One bolt clamps all the poles of a busbar joint. In each pole two copper plates, 3 mm thick, close on the end of an incoming bar, but that bar lies on one side of the bolt only. Something must fill the gap on the other side, or the plates would tilt.

From the bolt's axis, the bar is gripped between 10 and 42 mm on its side. It is nickel-plated 6101-T6 aluminium, extruded 7 x 30 mm with 1.5 mm corners. On our side the space runs from the bolt's insulating collar, 8.8 mm from the axis, to a weld at 40 mm. The plates are 34 mm high and have 4.5 mm holes at 23 mm, 9 above and below the axis. The filler must stay in place while the joint is open.

The bolt pulls with 20 kN for the life of the joint, between 35 and 120 °C. Five poles make 50,000 a year.

What matters is that this block stays exactly as thick as the bar across the bolt, cold or hot. The surest way is to cut it from the bar's own extrusion: same 7 x 30 mm section, same alloy, same nickel. Any deviation of the profile, and all thermal growth, is then nearly equal on both sides, and the plates close parallel.

It is 26 mm long, from 10 to 36 mm, which clears the collar and ends 4 mm before the weld. Its middle is 23 mm from the bolt and that of the gripped bar is 26 mm, so the bar gets 20 x 23 / 49 = 9.4 kN, nearly half. The block's flats take the other 10.6 kN at about 16 MPa.

Two 4 mm holes, 9 mm above and below the middle, hold spring pins. Their ends stand out into the plates' holes, so the block can neither drop nor turn while the joint is open.

The part in CadQuery (millimetres):

```python
"""Spacer block."""

import cadquery as cq

BAR_T, BAR_H, BAR_R = 7, 30, 1.5
BAR_SHORT = 10
ANCHOR_D = 4
SPACER_L, SPACER_PIN_Y = 26, 9  # it balances the next length's bar across the bolt
SPACER_X = BAR_SHORT + SPACER_L / 2
SPACER_PINS = [(SPACER_X, -SPACER_PIN_Y), (SPACER_X, SPACER_PIN_Y)]

result = (
    cq.Workplane("XY")
    .box(BAR_T, SPACER_L, BAR_H)
    .edges("|Y")
    .fillet(BAR_R)
    .translate((0, SPACER_X, 0))
)

holes = (
    cq.Workplane("YZ")
    .pushPoints(SPACER_PINS)
    .circle(ANCHOR_D / 2)
    .extrude(BAR_T, both=True)
)
result = result.cut(holes)
```
